A bought drive wheel has no place for a sprocket far enough out to clear its tyre. This part carries the sprocket beside the hub. Distances run along the axle from the wheel's middle plane.

- Hub: 56 mm across, face at 24 mm, with four M5 threads 14 mm deep on a 45 mm circle.
- The hub's 31.98 mm bearing bore is open from its face down to the bearing, at 20 mm. It is the truest surface on the wheel.
- Sprocket: 2.66 mm thick, 30.2 mm bore, four 5.5 mm holes on the same 45 mm circle. Its middle must lie at 38 mm.
- A fixed 17 mm spacer on the axle passes through the centre while the wheel turns.
- Peak torque is 8 N m.
- One is made a year, for indoor use.

Everything here is round and must run true, so the part is turned from 6061 bar and anodised black.

The sprocket's inner face belongs at 38 - 1.33 = 36.67 mm. From the hub's face at 24 mm, that makes a flange 12.67 mm thick. Its 56 mm diameter matches the hub.

A 31.94 mm spigot, 3.7 mm long, centres the part in the bearing bore with 0.04 mm of play and ends 0.3 mm short of the bearing. On the other side a 29.96 mm pilot centres the sprocket. Both have a small relief at the root, so that the faces seat fully. A spigot of the full 4 mm would have no gap at the bearing: turned 0.1 mm too long, it would meet the outer ring first and hold the flange off the hub.

Four 5.5 mm holes let one set of M5 x 25 screws hold sprocket, carrier and hub together. That leaves about 9.7 mm of thread in the hub. Each screw sees 8 / (4 x 0.0225) = 89 N at peak torque.

The 25 mm bore clears the fixed spacer by 4 mm all round.

CAD program (build123d, mm):

```python
"""Sprocket carrier."""

import math
from collections import namedtuple
from build123d import *

SPROCKET_T = 2.66
LEAD_IN = 0.5
SLIP = 0.04
SEAT_GRIP = 0.02
PITCH = {2: 0.4, 3: 0.5, 4: 0.7, 5: 0.8, 6: 1, 8: 1.25, 10: 1.5, 12: 1.75}  # ISO metric coarse
CLEAR = {2: 2.4, 3: 3.4, 4: 4.5, 5: 5.5, 6: 6.6, 8: 9}  # ISO 273 medium
Bearing = namedtuple("Bearing", "bore outside width")
WHEEL_BEARING = Bearing(12, 32, 10)
HUB_HALF = 20
PILOT_D = 30
BOLT_CIRCLE = 45
HUB_D = 56
DRIVE_CHAIN_X = 38
DRIVE_HUB_FACE = 24
SPIGOT_GAP = 0.3  # keeps the spigot off the bearing's outer ring
Z = Vector(0, 0, 1)
UNDER = (Align.CENTER, Align.CENTER, Align.MAX)


def seat(point, normal, x_dir=None):
    """A place on a face, with z along the face's normal."""
    return Location(Plane(origin=point, x_dir=x_dir, z_dir=normal))


def polar(radius, angle):
    return Vector(radius, 0).rotate(Axis.Z, angle)


Drilling = namedtuple("Drilling", "at along d depth tapped blind sink reamed")


def drilled(at, along, d, depth, sink=0):
    return Drilling(Vector(at), along, d, depth, False, False, sink, False)


def core_hole(hole):
    """Diameter and depth of the drill under a blind thread or a reamed hole."""
    if hole.reamed:
        return round(hole.d - 0.3, 1) if hole.d < 13 else hole.d - 0.5, hole.depth + (0.5 if hole.blind else 2)
    return round(hole.d - PITCH[hole.d] + 0.01, 1), hole.depth + 3 * PITCH[hole.d]


def drill_point(d):
    return d / 2 / math.tan(math.radians(59))


def cut_holes(holes):
    for hole in holes:
        with Locations(seat(hole.at, -hole.along)):
            Cylinder(hole.d / 2, hole.depth, align=UNDER, mode=Mode.SUBTRACT)
            if hole.sink:
                Cone(hole.d / 2, hole.sink / 2, (hole.sink - hole.d) / 2, align=UNDER, mode=Mode.SUBTRACT)
            if hole.blind:
                d, depth = core_hole(hole)
                Cylinder(d / 2, depth, align=UNDER, mode=Mode.SUBTRACT)
                with Locations((0, 0, -depth)):
                    Cone(0, d / 2, drill_point(d), align=UNDER, mode=Mode.SUBTRACT)


Step = namedtuple("Step", "d to kind", defaults=("",))  # one diameter of a turned piece, up to a height: plain, a "thread" or a "relief"
Turned = namedtuple("Turned", "start steps bore bore_from edge", defaults=(0, None, LEAD_IN))  # a bore runs through, or is drilled from the top down to bore_from


def lead_in(piece, step):
    return round(0.75 * PITCH[step.d], 1) if step.kind == "thread" else piece.edge


def outline(piece, reliefs=True):
    """Radius and height round the outside of a turned piece, with a chamfer on each end and shoulder."""
    points, z, steps = [], piece.start, piece.steps
    for k, step in enumerate(steps):
        below, above = steps[k - 1].d if k else 0, steps[k + 1].d if k + 1 < len(steps) else 0
        if step.kind == "relief":
            r = (step.d if reliefs else min(below, above)) / 2
            points += [(r, z), (r, step.to)]
        else:
            beyond = [steps[j].d if 0 <= j < len(steps) else 0 for j in (k - 2, k + 2)]
            below = beyond[0] if k and steps[k - 1].kind == "relief" else below
            above = beyond[1] if above and steps[k + 1].kind == "relief" else above
            r, c = step.d / 2, lead_in(piece, step)
            points += [(max(r - c, below / 2), z), (r, z + c)] if below < step.d else [(r, z)]
            points += [(r, step.to - c), (max(r - c, above / 2), step.to)] if above < step.d else [(r, step.to)]
        z = step.to
    return [p for k, p in enumerate(points) if not k or p != points[k - 1]]


def half_section(piece):
    top, r, c = piece.steps[-1].to, piece.bore / 2, piece.edge
    if not piece.bore:
        inside = [(0, top), (0, piece.start)]
    elif piece.bore_from is None:
        inside = [(r + c, top), (r, top - c), (r, piece.start + c), (r + c, piece.start)]
    else:
        inside = [(r + c, top), (r, top - c), (r, piece.bore_from), (0, piece.bore_from - drill_point(piece.bore)), (0, piece.start)]
    return profile(outline(piece) + inside)


def profile(points, plane=Plane.XZ):
    with BuildSketch(plane) as section:
        with BuildLine():
            Polyline(*points, close=True)
        make_face()
    return section.sketch


BOLT_PLACES = [polar(BOLT_CIRCLE / 2, 45 + 90 * k) for k in range(4)]
CARRIER_FACE = DRIVE_CHAIN_X - SPROCKET_T / 2
SPROCKET_CARRIER = Turned(HUB_HALF + SPIGOT_GAP, [
    Step(WHEEL_BEARING.outside - SEAT_GRIP - SLIP, DRIVE_HUB_FACE - 1.5), Step(WHEEL_BEARING.outside - 0.8, DRIVE_HUB_FACE, "relief"), Step(HUB_D, CARRIER_FACE),
    Step(PILOT_D - 0.8, CARRIER_FACE + 1.5, "relief"), Step(PILOT_D - SLIP, CARRIER_FACE + 4)], 25)
CARRIER_HOLES = [drilled(p + Z * CARRIER_FACE, -Z, CLEAR[5], CARRIER_FACE - DRIVE_HUB_FACE) for p in BOLT_PLACES]
piece = SPROCKET_CARRIER
holes = CARRIER_HOLES

with BuildPart() as part:
    revolve(half_section(piece), Axis.Z)
    cut_holes(holes)

result = part.part
```
